The tether of an underwater vehicle pulls on this part, so that its electric plug is never loaded. Sixty a year.

Datum in mm: x forward from the stern, y from the centre line. A 10 mm rope must be able to pass through it aft of x -5, clear of the frame. It lies flat under a shelf, whose 24 wide rib is centred at x 35 and has holes for two M5 bolts at y ±12. Further forward stands a plastic bulkhead from x 159.5 to 174.5, with a slot 50 wide and 5.4 high in line with the rib's underside. The part goes in through that slot from the front. The bulkhead is meant to take the haul.

Loads at the rope: 1,000 N aft when the vehicle is snagged, 300 N upward or sideways when it is lifted aboard. Salt water, and a rope that mustn't chafe.

A haul of 1,000 N in line with the slot suggests a flat strap with a head too wide to follow it through. Laser-cut 5 mm 316 sheet fits the 5.4 mm slot, resists salt water and needs no bend or weld.

The head is 70 mm wide and bears 10 mm beyond the slot at each side. The eye is a 30 mm ring with a 17 mm hole, which passes the rope easily; its section, less 7 mm² for the rounded edges, carries the haul at 1,000/(13 × 5 - 7) = 17 MPa.

The upward lift decides the width. It bends the strap over the rib, 60.5 mm from the rope, so I widen the 20 mm neck to 46 mm there, which still passes the slot. Between the bolt holes and edges 35 mm remain: 300 × 60.5/(35 × 5²/6) = 125 MPa, against a proof stress of about 200. Long radii join the widths. Tumbling takes only some 0.3 mm off the edges, which would still chafe a loaded rope. So both faces have a 2 mm radius round the hole and round the ring's outer edge, ground before the tumbling. It ends on the neck at x 0, clear of the rope.

CAD program (build123d, mm):

```python
"""Towing eye. A flat strap, so the haul runs straight to its head, which bears on the middle bulkhead's forward face. It is widened under the shelf, where a lift bends it most: 125 MPa at 300 N."""

import math
from build123d import *

BOARD = 15
MID_X = 159.5
EYE_SHEET = 5
EYE_X = -17
EYE_RING = 30
EYE_HOLE = 17
EYE_NECK = 20
EYE_ROUND = 2  # radius of the edges that the rope touches
EYE_WIDTH = 46
EYE_HEAD = (12, 70)
RIB_X = 35
EYE_BOLTS = [(RIB_X, y) for y in (-12, 12)]


def round_off(sketch, radius, *points):
    fillet([sketch.vertices().sort_by_distance((*p, 0))[0] for p in points], radius)


def outline(*corners):
    """A face through (x, y) corners; a third value rounds the corner."""
    with BuildSketch() as face:
        Polygon(*[c[:2] for c in corners], align=None)
        for x, y, r in (c for c in corners if len(c) > 2):
            round_off(face, r, (x, y))
    return face.sketch


def through(d, points):
    with Locations(*[tuple(p[:2]) for p in points]):
        Hole(d / 2)


neck, half, face, (long, wide) = EYE_NECK / 2, EYE_WIDTH / 2, MID_X + BOARD, EYE_HEAD
side = [(0, neck), (8, neck, 30), (RIB_X - 3, half, 10), (RIB_X + 8, half, 30), (110, neck, 60), (MID_X - 24, neck, 20), (MID_X - 3, half, 6), (face, half), (face, wide / 2, 1), (face + long, wide / 2, 5)]
throat = EYE_X + math.sqrt((EYE_RING / 2)**2 - neck**2)
with BuildPart() as eye:
    with BuildSketch() as ring:
        with Locations((EYE_X, 0)):
            Circle(EYE_RING / 2)
            Rectangle(-EYE_X, EYE_NECK, align=(Align.MIN, Align.CENTER))
        round_off(ring, 6, (throat, neck), (throat, -neck))
    extrude(ring.sketch, EYE_SHEET)
    through(EYE_HOLE, [(EYE_X, 0)])
    fillet(eye.edges().filter_by(Plane.XY).sort_by(Axis.X)[:-2], EYE_ROUND)  # all but the two edges at x = 0, where the strap joins on
    extrude(outline(*[(x, -y, *r) for x, y, *r in side], *side[::-1]), EYE_SHEET)
    through(5.5, EYE_BOLTS)

result = eye.part
```
